Once a turn, a 2 mm pin under a rotating platform must press a microswitch. From the turning axis at the base, the pin runs at radius 34.8 and reaches from z = 27 down to 24.4. The switch's plunger is at x = -8.75, z = 21.3, with its free end at y = -37.1. It moves 0.7 outward, switches at 0.4 ± 0.3 and needs 0.75 N; the switch's case ends at y = -38 and reaches up to z = 24.2, and the switch may sit 0.45 off either way. Design the part between them. It is screwed to a floor at z = 22.75 by an M2 at (19.25, -37.6), in a pocket from x = -11.5 to 23.2 that reaches from y = -34.4 out to y = -38.6, and 2.35 mm around the screw; it is open below at the plunger, and on its inner side within a radius of 37.5. A gear of 36.7 radius turns below z = 23.5, and the platform above z = 27, or 28.5 beyond a radius of 36.6; within a radius of 33.5 it reaches down to the gear. Nothing may need adjusting. 300 a year, greased.

The switch's scatter and position error together exceed the plunger's travel, so a rigid lever would have to be set each time. A leaf spring takes up the difference. Its face lies at y = -34.4 and the pin reaches 35.8, so it is pushed 1.4 aside; the plunger follows 0.7 at most and the leaf bows for the rest.

It is laser cut from 0.25 mm 301 spring strip. The leaf runs from z = 24 to 26.7, between gear and platform. A 20° ramp leads out to a pad that reaches down to the plunger. The pad leans 5° toward it, because the leaf twists under load and would otherwise meet the switch's case first.

Stress peaks at the root. A round relief of 1.25 mm radius parts the leaf from the foot's bend, and the upper edge rises 1.3 there to make up the section. I estimate 640 MPa, and about 800 with the switch 0.45 too near, still to be tested.

The part in OpenSCAD (millimetres):

```openscad
// Switch shoe. Its foot is screwed to the body, the cam pin runs along its face, and its pad reaches down to the plunger.

$fn = 96;
EPS = 0.01;

CLEARANCE_2 = 2.3;
HEIGHT = 28;
WINDOW_X = -10.25;
SWITCH_AT = [WINDOW_X, -43, 18.4];
PLUNGER_X = -1.5;
PLUNGER_FREE = 5.9;
SHOE_T = 0.25;
SHOE_R = 1;
// the face that the pin runs on, between the wheel and the platform's step
SHOE_Y = -34.4;
SHOE_LOW = 24;
SHOE_TOP = 26.7;
SHOE_ROOT = 17;
SHOE_FOOT_W = 4.5;
SHOE_FLOOR = SHOE_LOW - SHOE_R - SHOE_T;
// a round relief parts the leaf from the foot's bend; outside the platform's step the upper edge rises to make up for it
SHOE_RELIEF_R = 1.25;
SHOE_RISE = [13.2, 14.5];
SHOE_SCREW = [SHOE_ROOT + SHOE_FOOT_W / 2, -37.6];
SHOE_NOSE = -1;
SHOE_RAMP = 20;  // from here a ramp leads out to the pad
PAD_X = SWITCH_AT.x - PLUNGER_X;
PAD_W = 2.6;
PAD_LOW = 20.2;
PAD_Y = SWITCH_AT.y + PLUNGER_FREE + 0.2;
// the pad leans out to the plunger, so that the leaf, which twists under load, presses that before it meets the switch's case
PAD_FOLD = 23;
PAD_LEAN = 5;
SHOE_KNEE = SHOE_NOSE - (SHOE_Y - SHOE_T - PAD_Y) / tan(SHOE_RAMP);

heel = SHOE_ROOT + SHOE_FOOT_W;
toe = PAD_X - PAD_W / 2;
outer = SHOE_R + SHOE_T;

function polar(radius, angle) = radius * [cos(angle), sin(angle)];

function xy(corner) = [corner.x, corner.y];

// The arc that rounds corner p on the way from a to b.
function arc(a, p, b, radius) =
    let (
        into = p - a,
        out = b - p,
        heading = atan2(into.y, into.x),
        turn = atan2(cross(into, out), into * out),
        side = sign(turn),
        start = p - polar(radius * tan(abs(turn) / 2), heading),
        centre = start + polar(radius, heading + 90 * side),
        steps = ceil($fn * abs(turn) / 360)
    )
    [for (i = [0 : steps]) centre + polar(radius, heading - 90 * side + turn * i / steps)];

// A polygon through [x, y] or [x, y, corner radius].
module outline(corners) {
    n = len(corners);
    polygon([
        for (i = [0 : n - 1])
            let (c = corners[i])
            each len(c) == 3
                ? arc(xy(corners[(i + n - 1) % n]), xy(c), xy(corners[(i + 1) % n]), c[2])
                : [c]
    ]);
}

// The leaf from above: along the face that the pin runs on from root to pad, and back along the other.
module shoe_plan() {
    lag = SHOE_T * tan(SHOE_RAMP / 2);
    outline([
        [heel, SHOE_Y],
        [SHOE_NOSE, SHOE_Y, outer],
        [SHOE_KNEE, PAD_Y + SHOE_T, SHOE_R],
        [toe, PAD_Y + SHOE_T],
        [toe, PAD_Y],
        [SHOE_KNEE + lag, PAD_Y, outer],
        [SHOE_NOSE + lag, SHOE_Y - SHOE_T, SHOE_R],
        [heel, SHOE_Y - SHOE_T]
    ]);
}

// The pad from the side: down the face toward the plunger, and back up the other.
module pad_section() {
    tip = [PAD_Y, PAD_FOLD] + polar(PAD_FOLD - PAD_LOW, -90 - PAD_LEAN);
    lag = SHOE_T * tan(PAD_LEAN / 2);
    outline([
        [PAD_Y, SHOE_LOW + EPS],
        [PAD_Y, PAD_FOLD, SHOE_R],
        tip,
        tip + polar(SHOE_T, -PAD_LEAN),
        [PAD_Y + SHOE_T, PAD_FOLD - lag, outer],
        [PAD_Y + SHOE_T, SHOE_LOW + EPS]
    ]);
}

// The leaf's straight part from the front, before the relief is cut.
module shoe_root() {
    outline([
        [heel, SHOE_LOW],
        [heel, HEIGHT],
        [SHOE_RISE[1], HEIGHT, SHOE_RELIEF_R],
        [SHOE_RISE[0], SHOE_TOP, SHOE_RELIEF_R],
        [0, SHOE_TOP],
        [0, SHOE_LOW]
    ]);
}

// The bend from the side, from the leaf down to the foot.
module bend_section() {
    outline([
        [SHOE_Y, SHOE_LOW + EPS],
        [SHOE_Y, SHOE_FLOOR, outer],
        [SHOE_Y - outer - EPS, SHOE_FLOOR],
        [SHOE_Y - outer - EPS, SHOE_FLOOR + SHOE_T],
        [SHOE_Y - SHOE_T, SHOE_FLOOR + SHOE_T, SHOE_R],
        [SHOE_Y - SHOE_T, SHOE_LOW + EPS]
    ]);
}

// The foot from above, around its screw.
module foot_plan() {
    difference() {
        union() {
            intersection() {
                circle(SHOE_FOOT_W / 2);
                translate([-SHOE_FOOT_W / 2, -SHOE_FOOT_W]) square(SHOE_FOOT_W);
            }
            translate([-SHOE_FOOT_W / 2, 0])
                square([SHOE_FOOT_W, SHOE_Y - outer - SHOE_SCREW.y]);
        }
        circle(CLEARANCE_2 / 2);
    }
}

module shoe() {
    difference() {
        union() {
            translate([0, 0, SHOE_LOW])
                linear_extrude(SHOE_TOP - SHOE_LOW) shoe_plan();
            translate([toe, 0, 0]) rotate([90, 0, 90])
                linear_extrude(PAD_W) pad_section();
            translate([0, SHOE_Y, 0]) rotate([90, 0, 0])
                linear_extrude(SHOE_T) shoe_root();
        }
        translate([SHOE_ROOT - SHOE_RELIEF_R, SHOE_Y + EPS, SHOE_LOW]) rotate([90, 0, 0])
            cylinder(r = SHOE_RELIEF_R, h = SHOE_T + 2 * EPS);
    }
    translate([SHOE_ROOT, 0, 0]) rotate([90, 0, 90])
        linear_extrude(SHOE_FOOT_W) bend_section();
    translate([SHOE_SCREW.x, SHOE_SCREW.y, SHOE_FLOOR])
        linear_extrude(SHOE_T) foot_plan();
}

shoe();
```
